- The outer skin of a robot's foot; it hides the metal and softens its edges. The same shoe fits left and right.
- Datum: the floor, straight below the ankle; y runs to the heel.
- A foot plate, 70 mm wide, lies from y = -157 to 69, at heights 4 to 12. It has 3.4 mm holes at x = ±24, y = -120 and x = ±14, y = 57, with screws from below, whose heads are sunk 3 mm.
- A 4 mm sole closes the bottom.
- A bracket rises from the plate from y = -46, 42 mm wide at first and 54 mm at height 105, and a strut up to y = 47.5, 26 mm wide. Both stand on the plate before the shoe goes on.
- When the foot rolls 20°, the leg's fork and ankle block come down to height 70 at the sides, between y = -37 and 33.
- Load: knocks and scuffs only.
- 100 a year, to match the leg's black covers.

A double-curved shell with inner bosses would need a costly mould, and 100 a year don't repay one. It is printed in PA12 with a 2.5 mm wall, then painted. Where the instep rises steepest, near y = -73, the wall thins to about 1.9 mm, which still prints well.

The shell is 240 mm long and 82 wide, which clears the plate all round. It is cut off level at height 4, so that it drops over the plate from above and the sole covers the joint. Its highest point, 74 mm, lies 55 mm in front of the ankle, away from the fork; beside the ankle its rim is about 58 mm high.

The opening is 58 mm wide and runs from y = -49 to 51. That leaves about 3 mm before the bracket and behind the strut, and 2 mm on each side of the bracket's 54 mm head as the shoe drops past it. The rounded front corners leave that head only 0.2 mm, so the shoe is held 2 mm forward on its way down.

Four 8 mm bosses stand on the plate and run up into the skin. They take 2.9 mm tapping screws, so no inserts are needed. A groove 0.8 mm deep runs round the shoe at height 17.

The part in FreeCAD (millimetres):

```python
"""Shoe."""

import math

import FreeCAD as App
import Part
from FreeCAD import Vector

SOLE = 4
FOOT_TOP = 12
WALL = 2.5
SEAM = 1.5
SEAM_DEPTH = 0.8
SHOE_SEAM = 17

# Rows (y, half width, bottom, top); MID is the height of the greatest width, POWER 2 an ellipse, more is squarer
SHOE = [(-164, 41, -30, 44), (-85, 41, -30, 55), (-55, 40, -30, 74), (0, 39, -30, 66), (76, 38, -30, 60)]
POWER = 3
MID = 14
HEEL_DOME, TOE_DOME = 44, 36

# Tapping screws; the points lie where the thread starts
SCREW_D, SCREW_LENGTH, SCREW_GRIP = 2.9, 13, 5
SHOE_SCREWS = [Vector(k * x, y, FOOT_TOP) for k in (-1, 1) for x, y in ((24, -120), (14, 57))]


def spline(points, first, last):
    """A smooth cubic through the points at parameters 0, 1, 2..., with these end tangents."""
    a, b = points[0] + first / 3, points[-1] - last / 3
    inner = [p * 6 for p in points[1:-1]]
    inner[0] = inner[0] - a * 1.5
    inner[-1] = inner[-1] - b * 1.5
    count = len(inner)
    diagonal = [3.5] + [4.0] * (count - 2) + [3.5]
    for i in range(1, count):
        inner[i] = inner[i] - inner[i - 1] / diagonal[i - 1]
        diagonal[i] -= 1 / diagonal[i - 1]
    inner[-1] = inner[-1] / diagonal[-1]
    for i in range(count - 2, -1, -1):
        inner[i] = (inner[i] - inner[i + 1]) / diagonal[i]
    curve = Part.BSplineCurve()
    curve.buildFromPolesMultsKnots(
        [points[0], a] + inner + [b, points[-1]],
        [4] + [1] * count + [4],
        [float(k) for k in range(count + 2)],
        False,
        3,
    )
    return curve.toShape()


def cross_section(y, half, low, top):
    """The outline across Y at y."""
    edges = []
    for high in (top - MID, low - MID):
        fine = []
        for k in range(401):
            t = k * math.pi / 400
            rise = abs(math.sin(t)) ** (2 / POWER) if 0 < k < 400 else 0
            out = math.copysign(abs(math.cos(t)) ** (2 / POWER), math.cos(t))
            fine.append(Vector(-half * out, y, MID + high * rise))
        run = [0.0]
        for a, b in zip(fine, fine[1:]):
            run.append(run[-1] + (b - a).Length)
        points, i = [fine[0]], 0
        for k in range(1, 12):
            s = run[-1] * k / 12
            while run[i + 1] <= s:
                i += 1
            points.append(fine[i] + (fine[i + 1] - fine[i]) * ((s - run[i]) / (run[i + 1] - run[i])))
        points.append(fine[-1])
        way = Vector(0, 0, math.copysign(run[-1] / 12, high))
        edges.append(spline(points, way, way * -1))
    return Part.Wire(edges)


def rounded(s, depth):
    """Rows that close the end s with a dome over depth."""
    y, half, low, top = s
    return [
        (y + depth * (1 - math.sqrt(1 - f * f)), half * f, MID + (low - MID) * f, MID + (top - MID) * f)
        for f in (0.12, 0.2, 0.3, 0.4, 0.5, 0.6, 0.7, 0.8, 0.87, 0.93, 0.97, 0.99, 1)
    ]


def even(rows):
    """Rows at even steps, on curves that pass through the given ones and never overshoot them: a loft through uneven sections bulges."""
    steps = [math.hypot(b[0] - a[0], max(abs(v - u) for u, v in zip(a[1:], b[1:]))) for a, b in zip(rows, rows[1:])]
    rates = [[(v - u) / h for u, v in zip(a, b)] for a, b, h in zip(rows, rows[1:], steps)]
    slopes = [rates[0]]
    for a, b in zip(rates, rates[1:]):
        slopes.append([2 * p * q / (p + q) if p * q > 0 else 0 for p, q in zip(a, b)])
    slopes.append(rates[-1])
    out, count = [], min(max(round(sum(steps) / 15), 20), 40)
    for i in range(count):
        s, k = i * sum(steps) / (count - 1), 0
        while k < len(steps) - 1 and s > steps[k]:
            s, k = s - steps[k], k + 1
        t, h = s / steps[k], steps[k]
        out.append([
            (1 + 2 * t) * (1 - t) ** 2 * a + t * (1 - t) ** 2 * h * p + t * t * (3 - 2 * t) * b + t * t * (t - 1) * h * q
            for a, b, p, q in zip(rows[k], rows[k + 1], slopes[k], slopes[k + 1])
        ])
    return out


def body(rows, wall=0.0):
    """A smooth solid along Y through the rows, with domed ends. With wall: the room inside."""
    inset = []
    for k, r in enumerate(rows):
        a, b = rows[max(k - 1, 0)], rows[min(k + 1, len(rows) - 1)]
        half, low, top = (wall * math.hypot(1, (b[i] - a[i]) / (b[0] - a[0])) for i in (1, 2, 3))
        inset.append((r[0], r[1] - half, r[2] + low, r[3] - top))
    heel = (inset[0][0] + wall, *inset[0][1:])
    toe = (inset[-1][0] - wall, *inset[-1][1:])
    inset = rounded(heel, HEEL_DOME - wall) + inset[1:-1] + rounded(toe, wall - TOE_DOME)[::-1]
    return Part.makeLoft([cross_section(*r) for r in even(inset)], True, False, False, 8)


def upright(shape, y):
    """The vertical edges of a box at y."""
    return [e for e in shape.Edges if e.BoundBox.ZLength > 59 and abs(e.CenterOfMass.y - y) < 0.01]


shoe = body(SHOE)
shoe = shoe.cut(Part.makeBox(120, 400, 50 + SOLE, Vector(-60, -200, -50)))
shoe = shoe.cut(body(SHOE, WALL))

# Ankle opening
opening = Part.makeBox(58, 100, 60, Vector(-29, -49, 30))
opening = opening.makeFillet(8, upright(opening, -49))
opening = opening.makeFillet(20, upright(opening, 51))
shoe = shoe.cut(opening)

# Level seam line
seam = Part.makeBox(400, 400, SEAM, Vector(-200, -200, SHOE_SEAM - SEAM / 2))
shoe = shoe.cut(seam.cut(body(SHOE, SEAM_DEPTH)))

# Bosses from the screws' seats out to the wall
within = body(SHOE, WALL / 2)
for p in SHOE_SCREWS:
    shoe = shoe.fuse(Part.makeCylinder(4, 130, p).common(within))

# Blind holes for the tapping screws
for p in SHOE_SCREWS:
    shoe = shoe.cut(Part.makeCylinder(0.8 * SCREW_D / 2, SCREW_LENGTH - SCREW_GRIP + 1.5, p))

result = shoe
Part.show(result)
```
